We need the plate that joins a small air gripper to its robot arm, 1,000 a year. Take the centre of the cylinder's rear face as datum, z up.

Below is the cylinder, 29 mm square. At (−9.9, −9.9) and (9.9, 9.9) ring dowels of 6.46 mm stand 2.5 mm out of it, each round an M5 screw with a 9.5 mm button head. Above is the arm's adapter. Its four M4 screws come down on a 50 mm circle, on the x and y axes, and can't be reached from below. They end flush with the plate's underside, as one of the cylinder's speed controls lies 0.8 mm under it at (0, 25). Its two 3 mm dowels stand at (−15.5, 15.5) and (15.5, −15.5). Pockets in the adapter clear the M5 heads.

The plate carries 0.7 kg, gripper and work, with the fingertips about 150 mm below. It gets juice splashes and damp wiping.

Every feature is a through hole in a flat disc, so I laser cut it from 3 mm 6061 sheet. Dowel seats and threads follow in one jig so that they agree, and anodising protects it from juice.

The thickness comes from the ring dowels: they enter 2.5 mm and end 0.5 mm short of the top, so the M5 heads clamp the plate and not the rings. It also gives the M4 threads 3 / 0.7 = 4.3 turns. Held sideways, 7 N at 150 mm is about 1.1 N·m, or some 21 N on a screw across the 50 mm circle, which is little for that thread.

The disc is 58 mm across, which leaves a 2 mm rim outside the M4 holes. The 6.5 mm seats have a lead-in below, where the rings enter. The 3 mm holes are reamed and have theirs on top, for the adapter's dowels. The other two corners of the 31 mm square have plain 3.2 mm holes.

The model, in CadQuery:

```python
"""Flange."""

import cadquery as cq

LEAD_IN = 0.3
M4 = 4
M3_CLEAR = 3.2
FLANGE_D, FLANGE_T = 58, 3
FLANGE_PCD, FLANGE_HOLES = 50, 4
NEMA_PITCH = 31  # a NEMA 17 motor's square of holes
ADAPTER_DOWEL_D = 3  # two of the square's holes are reamed H7 for the adapter's dowels
MOUNT_PITCH = 19.8
MOUNT_RECESS_D = 6.5
MOUNT_HOLES = [(side * MOUNT_PITCH / 2, side * MOUNT_PITCH / 2) for side in (-1, 1)]
SPARE_HOLES = [(side * NEMA_PITCH / 2, side * NEMA_PITCH / 2) for side in (-1, 1)]
ADAPTER_DOWELS = [(x, -y) for x, y in SPARE_HOLES]


def mouths(face, diameter):
    """The round edges of this diameter."""
    return face.edges("%CIRCLE").filter(lambda edge: abs(2 * edge.radius() - diameter) < 0.001)


flange = (
    cq.Workplane("XY")
    .circle(FLANGE_D / 2)
    .extrude(FLANGE_T)
    .faces(">Z")
    .workplane(origin=(0, 0, FLANGE_T))
    .polarArray(FLANGE_PCD / 2, 0, 360, FLANGE_HOLES)
    .hole(M4)
    .pushPoints(SPARE_HOLES)
    .hole(M3_CLEAR)
    .pushPoints(ADAPTER_DOWELS)
    .hole(ADAPTER_DOWEL_D)
    .pushPoints(MOUNT_HOLES)
    .hole(MOUNT_RECESS_D)
)
flange = mouths(flange.faces(">Z"), ADAPTER_DOWEL_D).chamfer(LEAD_IN)
flange = mouths(flange.faces("<Z"), MOUNT_RECESS_D).chamfer(LEAD_IN)

result = flange
```
